An 11 kW motor running at 1,460 rpm drives a gear hobbing machine's input shaft through four SPA belts, and this pulley must turn that shaft at about 545 rpm. The motor's pulley has a datum diameter of 132 mm. Measured from the shaft's shoulder, the belts run at 10, 25, 40 and 55 mm; the seat is 32 mm in diameter and 65 mm long, with a key 10 mm wide and 56 mm long that stands 3 mm proud, centred at 32 mm. A parallel shaft of 52 mm diameter lies 225 mm from the axis, and the room's ceiling is 200 mm above it. The room is dry, and 60 pulleys are needed a year.

The speed asks for 132 x 1,460 / 545 = 354 mm, so I take a 355 mm datum diameter. The rim is then 360.5 mm across and clears the parallel shaft by 225 - 26 - 180 = 19 mm.

Grey iron suits a rim speed of only 10 m/s. The blank is a full-mould casting, which needs no stored pattern at 60 a year; it is then turned, broached and balanced.

The four grooves have an included angle of 38 degrees and are 14 mm deep. Both faces are hollowed by 24 mm, which leaves a 17 mm web, an 80 mm hub and about 11 mm of iron under the outer grooves. The hollows' walls slope.

Hub and rim keep the full 65 mm width, so the key is supported over its whole length. Torque is 11,000 / 57 = 193 N m, or 12 kN at the key.

CAD program (OpenSCAD, mm):

```openscad
// Large pulley.

$fn = 360;

eps = 0.01;
SLIP = 0.02;
PULLEY_WIDTH = 65;
LARGE_PULLEY = 355;
PULLEY_BORE = 32;
GROOVES = [10, 25, 40, 55];
// ISO 4183: datum width, the rim above it, and the groove of pulleys over 118
BELT_WIDTH = 11;
BELT_RISE = 2.75;
GROOVE_ANGLE = 38;
GROOVE_DEPTH = 14;
// DIN 6885: width, depth in the hub
KEY_WIDTH = 10;
KEY_DEPTH = 3.3;
EDGE = 1;
WEB_RECESS = 24;

d = LARGE_PULLEY;
hole = PULLEY_BORE;
rim = d / 2 + BELT_RISE;

// Half the width of a groove at a height over the datum line.
function groove_half(h) = BELT_WIDTH / 2 + h * tan(GROOVE_ANGLE / 2);

// An SPA groove down to a depth below the rim, as (radius, z).
module belt_section(depth) {
    top = BELT_RISE + eps;
    bottom = BELT_RISE - depth;
    translate([d / 2, 0])
        polygon([
            [bottom, -groove_half(bottom)],
            [top, -groove_half(top)],
            [top, groove_half(top)],
            [bottom, groove_half(bottom)]
        ]);
}

// The drafted recess between hub and rim, open at z = 0.
module recess_section() {
    polygon([
        [40, -eps],
        [rim - 24, -eps],
        [rim - 24, 0],
        [rim - 28, WEB_RECESS],
        [44, WEB_RECESS],
        [40, 0]
    ]);
}

// Half section of the pulley as (radius, z), both ends chamfered outside.
module pulley_section() {
    difference() {
        polygon([
            [0, 0],
            [rim - EDGE, 0],
            [rim, EDGE],
            [rim, PULLEY_WIDTH - EDGE],
            [rim - EDGE, PULLEY_WIDTH],
            [0, PULLEY_WIDTH]
        ]);
        for (z = GROOVES)
            translate([0, z])
                belt_section(GROOVE_DEPTH);
        recess_section();
        translate([0, PULLEY_WIDTH])
            mirror([0, 1])
                recess_section();
    }
}

module keyed_bore(d, length) {
    width = KEY_WIDTH + SLIP;
    translate([0, 0, -eps])
        linear_extrude(length + 2 * eps)
            union() {
                circle(d = d);
                translate([0, -width / 2])
                    square([d / 2 + KEY_DEPTH, width]);
            }
}

difference() {
    rotate_extrude()
        pulley_section();
    keyed_bore(hole, PULLEY_WIDTH);
}
```
